Dust and splashing water must not get past the flat cover under a robot's foot. The cover is screwed metal to metal against the foot; inside that contact, measured from the foot's axis, the foot has a recessed ledge from 69 to 72 mm radius, which then lies 1.35 mm from the cover, with a wall at 72 mm and an open cavity inside 69 mm. The seal is stuck to the cover before fitting, has to survive the cover being taken off for repairs, and is needed 5,000 times a year.

The metal contact sets the gap, so the seal only has to fill 1.35 mm and push back gently. Soft closed-cell foam does that without bending a thin cover, and it follows small unevenness that a hard flat ring would bridge. Open-cell foam would soak up water and let it through.

I take 2 mm sheet with a self-adhesive back. It is squeezed by 0.65 mm, about a third, which leaves it some spring after the cover has been off and on.

The ring is 142 mm outside, 1 mm clear of the recess wall all round. The cover can shift 0.2 mm on its screws, and a soft ring is cut and stuck no truer than about 0.5 mm, so with less than 0.7 mm its edge could be trapped in the metal contact and hold the cover off. Inside it is 136 mm, which lets it reach 1 mm past the ledge into the cavity. The ledge is therefore covered to its inner edge even if the ring is stuck on slightly off centre. The sealing width is 2 mm, and 1.3 mm at the narrowest if the ring sits the full 0.7 mm off centre, which is still enough against splashes.

A plain flat ring like this comes straight off a steel-rule die and needs no other work.

CAD program (CadQuery, mm):

```python
"""Cover gasket."""

import cadquery as cq

GASKET = 2
COVER_SEAL = (69, 72)


def make_cover_gasket():
    inner, outer = COVER_SEAL[0] - 1, COVER_SEAL[1] - 1  # stays out of the metal contact even when stuck off centre
    return cq.Workplane("XY").circle(outer).circle(inner).extrude(GASKET)


result = make_cover_gasket()
```
